A brick-built robot head looks like a box. Each upper side edge at the front needs a closing piece that softens it.

- It stands on three studs in a row from front to back: 4.9 mm across, 1.8 high, 8 mm pitch.
- On the inner side the roof is a stack of plates, with a seam 12.8 mm above the foot; the piece's top should meet this seam.
- It has a cell of 24 x 8 mm between its neighbours. The outer long side and the front end are open to view, and so are the top of the inner side over the front 8 mm, where the roof is only 9.6 mm high, and the top of the rear end, where the neighbour is only 9.6 mm high too.
- No studs should show, and nothing is built on top.
- The same piece must serve left and right.
- A child presses it on and pulls it off. 120,000 a year.

The top starts level at 12.8 mm to meet the roof's seam, then falls in one arc to about 7 mm at the outer face. The arc begins 3 mm short of the centre line, so only a narrow strip stays flat. Both ends have the same outline, so the piece simply turns round for the other side.

It measures 23.8 x 7.8 mm, with 0.1 mm of play a side. Left solid, 12.8 mm of ABS would sink, so the underside is hollow and its roof follows the same arc, moved 1.3 mm down and 1.1 mm in. Two posts between the studs leave 4.86 mm for each at the foot, a 0.04 mm grip, which the draft raises to 0.07 mm near the stud's top. Ribs tie the posts to the walls.

Solid posts, 3.1 mm thick under a roof of 1.3 to 1.7 mm, would still sink in view. So each has a 1.6 mm hole from below, about 10 mm deep, which leaves 0.8 to 1 mm of plastic round it. The hole ends on the roof's inner arc, since a flat end would leave a thick spot above it; the mould's pin for it is therefore keyed against turning. Ribs of 1.2 mm at the foot and more above would be nearly as thick as the 1.47 mm wall, so they are 0.6 mm at the foot and about 0.8 mm under the roof.

Everything opens downward. A two-plate mould parted at the foot makes it without slides, and the visible faces carry no parting line.

The model, in CadQuery:

```python
"""Cheek."""

import math
import cadquery as cq

GRID = 8  # holes and studs of the common pin-and-beam system
PLAY = 0.1  # off each face
DRAFT = 0.6
GRIP = 0.04  # interference of pins, axles and studs; the system's moulds must hold these sizes to 0.01
STUD_D = 4.9


def lean(depth):
    """What the draft takes off over that depth."""
    return depth * math.tan(math.radians(DRAFT))


nx = 3
ny = 1
curve = [(-3, 12.8), (2, 10.7), (4, 5.6)]
shift = -1.1


def under(dy, dz):
    return (
        cq.Workplane("YZ")
        .moveTo(*curve[0])
        .threePointArc(curve[1], curve[2])
        .lineTo(curve[2][0], -5)
        .lineTo(-5 * GRID, -5)
        .lineTo(-5 * GRID, curve[0][1])
        .close()
        .extrude(nx * GRID, both=True)
        .translate((0, dy, dz))
    )


height = max(z for y, z in curve) + 1
body = (
    cq.Workplane("XY")
    .rect(nx * GRID - 2 * PLAY, ny * GRID - 2 * PLAY)
    .extrude(height, taper=DRAFT)
    .intersect(under(0, 0))
)

# The room under a brick: its walls and its pins grip the studs.
reach = STUD_D - GRIP
r = GRID / 2 - reach / 2
between = [((i - (nx - 2) / 2) * GRID, 0) for i in range(nx - 1)]
pin = cq.Solid.makeCone(r, r + lean(height), height)
core = cq.Solid.makeCone(0.8, 0.8 - lean(height), height)

pins = cq.Workplane("XY").pushPoints(between).eachpoint(lambda loc: pin.moved(loc))
# ribs tie the pins to the walls
ribs = (
    cq.Workplane(cq.Plane((0, 0, height), (1, 0, 0), (0, 0, -1)))
    .pushPoints(between)
    .rect(0.6 + 2 * lean(height), GRID)
    .extrude(height, taper=DRAFT)
)
# cores the pins, so that the roof doesn't sink over them
cores = cq.Workplane("XY").pushPoints(between).eachpoint(lambda loc: core.moved(loc))

room = (
    cq.Workplane("XY")
    .rect((nx - 1) * GRID + reach, (ny - 1) * GRID + reach)
    .extrude(height, taper=DRAFT)
    .cut(pins)
    .cut(ribs)
    .union(cores)
    .intersect(under(shift, -1.3))
)

result = body.cut(room)
```
